When a welding carriage nears its left end, this flag must trip an inductive switch so that the control knows where it is. The carriage plate is 140 mm wide and 15 mm thick, with M4 threads 30 and 50 mm left of its middle. A beam passes 10 mm behind the plate's rear face. The switch's 7 mm sensing face stands 1 mm out of that beam, level with the threads, and has a range of 2 mm on steel. It must trip when its centre is 96 mm left of the carriage's middle, and stay tripped for the last 20 mm of travel. Ten a year, near weld spatter.

Inductive switches see steel from furthest away, so the flag is bright steel flat, sawn, drilled and blackened.

The sensing face is 9 mm behind the plate. A flag 8 mm thick passes it at 1 mm, half its range, and keeps 2 mm from the beam. No screw head may stand out in that gap, so both holes are countersunk for M4.

The left end lies 96 mm from the carriage's middle, 26 mm beyond the plate's edge, and sets the tripping point. From there the bar runs 74 mm to the right, past both screws, so the switch stays covered to the end of travel. At 16 mm high it overlaps the 7 mm face by 4.5 mm above and below.

CAD program (CadQuery, mm):

```python
"""Reference flag. Its origin is in the carriage plate's rear face, at the carriage's middle and level with the threads; x runs to the right and z back toward the beam."""

import cadquery as cq

CLEARANCE = {3: 3.4, 4: 4.5, 5: 5.5, 6: 6.6, 8: 9}
FLAG_X, FLAG_H, FLAG_T, FLAG_SCREW_X = (-96, -22), 16, 8, (-50, -30)  # it passes 1 from the switch's face, and trips it 20 before the end of travel

flag = (
    cq.Workplane("XY", origin=(FLAG_X[0], 0, 0))
    .box(FLAG_X[1] - FLAG_X[0], FLAG_H, FLAG_T, centered=(False, True, False))
    .faces(">Z")
    .workplane(origin=(0, 0, 0))
    .pushPoints([(x, 0) for x in FLAG_SCREW_X])
    .cskHole(CLEARANCE[4], CLEARANCE[4] + 2 * 2.25, 90)  # countersinks for ISO 10642
)

result = flag
```
